Distances run along the pin from the first case wall.
- Middle gear of the drive that raises a toy's camera head. 50,000 a year.
- Pin: steel, 2.0, standing fixed in the first wall; the gear is slid onto its free end. Far wall at 17.2, with a mouth 4.2 across round the pin.
- Driver: PA6 pinion, module 0.5, 10 teeth, shift +0.3, at 11.0 to 16.95, centres 13.55, ratio 4.4. On its shaft is a wheel 21 across at 0.7 to 3.7.
- Driven: PA6 gear, module 0.6, 40 teeth, shift -0.3, at 4.6 to 8.8, centres 15.65, ratio 3.33. It belongs to a slip clutch and moves up to 1.2 toward the far wall, still in mesh; there it should be stopped.
- Worst torque at the driven gear: 0.2 N m, when the clutch slips dry.

The clutch sets the load: 0.2 / 0.012 = 17 N on the driven gear's teeth. A 12-tooth pinion of module 0.6, meshing over 4.2 mm, sees about 26 MPa at the root with a form factor of 0.25. Acetal takes that, and both mates are PA6.

The pinion runs from 4.4 to 10.0, so the driven gear stays in mesh as it slides. At 10.0 a 9 mm shoulder follows, which stops the slide and also stiffens the joint to the 44-tooth wheel at 11.6 to 14.6.

Toward the first wall the neighbour's wheel comes within 3 mm of the axis, so the hub there is only 4.6 across. At the other end it is 5.6, tapering slightly, to bear outside the 4.2 mouth.

The bore is 2.15. From the first wall's side it starts at 2.75 and closes slowly, which helps the pin and gear find each other during assembly.

CAD program (CadQuery, mm):

```python
"""Lift gear. The pin's axis is z, and the first case wall lies at z = 7.4, not at 0."""

import math
import cadquery as cq

SIDES = (1, -1)
PIN_FREE = 2.15
LEAD = 0.3
MODULE = 0.5
SHIFT = 0.3
BACKLASH = 0.08
GEAR_FACE = 3.0
END_PLAY = 0.25
THRUST_D = 5.6
LIFT_MODULE = 0.6
LIFT_PINION_TEETH = 12
LIFT_GEAR_TEETH = 44
LIFT_IN = 7.4
LIFT_OUT = 24.6
LIFT_GEAR_X = 19.0
CLUTCH_X = 12.0
CLUTCH_W = 4.2
CLUTCH_ROOM = 1.2  # the clutch gear can slide this far along its shaft


def tan(degrees):
    return math.tan(math.radians(degrees))


def teeth(module, count, shift, z0, z1, turn=0.0):
    """Involute teeth of 20 degrees; the first points along x, turned on by so many pitches."""
    pitch, rise = module * count / 2, math.radians(20)
    base, tip, root = pitch * math.cos(rise), pitch + module * (1 + shift), pitch - module * (1.25 - shift)
    middle = (base + tip) / 2

    def involute(angle):
        return math.tan(angle) - angle

    def half(r):
        thickness = (math.pi / 2 + 2 * shift * math.tan(rise)) / count - BACKLASH / 4 / pitch
        return thickness + involute(rise) - involute(math.acos(min(base / r, 1)))

    def spot(k, r, s):
        angle = 2 * math.pi * (k + turn) / count + s * half(r)
        return r * math.cos(angle), r * math.sin(angle)

    profile = cq.Workplane("XY", origin=(0, 0, z0)).moveTo(*spot(0, root, -1))
    for k in range(count):
        if k:
            profile = profile.lineTo(*spot(k, root, -1))
        profile = (
            profile.lineTo(*spot(k, base, -1))
            .threePointArc(spot(k, middle, -1), spot(k, tip, -1))
            .lineTo(*spot(k, tip, 1))
            .threePointArc(spot(k, middle, 1), spot(k, base, 1))
            .lineTo(*spot(k, root, 1))
        )
    return profile.close().extrude(z1 - z0)


start, end, pinion, shoulder = LIFT_IN + END_PLAY, LIFT_OUT - END_PLAY, CLUTCH_X - 0.2, CLUTCH_X + CLUTCH_W + CLUTCH_ROOM
gear_end = LIFT_GEAR_X + GEAR_FACE

hub = (
    cq.Workplane("XZ")
    .polyline([
        (0, start),
        (4.6 / 2 - (pinion - start) * tan(1.5), start),
        (4.6 / 2, pinion),
        (4.6 / 2, shoulder),
        (9.0 / 2, shoulder),
        (9.0 / 2 + (LIFT_GEAR_X - shoulder) * tan(2), LIFT_GEAR_X),
        (THRUST_D / 2, LIFT_GEAR_X),
        (THRUST_D / 2, gear_end),
        (THRUST_D / 2 - (end - gear_end) * tan(1.5), end),
        (0, end),
    ])
    .close()
    .revolve(360, (0, 0, 0), (0, 1, 0))
)

bore = (
    cq.Workplane("XZ")
    .polyline([
        (0, start),
        (PIN_FREE / 2 + LEAD, start),
        (PIN_FREE / 2, start + LEAD / tan(5)),
        (PIN_FREE / 2, end),
        (0, end),
    ])
    .close()
    .revolve(360, (0, 0, 0), (0, 1, 0))
)

gear = (
    hub
    .union(teeth(MODULE, LIFT_GEAR_TEETH, -SHIFT, LIFT_GEAR_X, gear_end, 0.5))
    .union(teeth(LIFT_MODULE, LIFT_PINION_TEETH, SHIFT, pinion, shoulder))
    .cut(bore)
)

result = gear
```
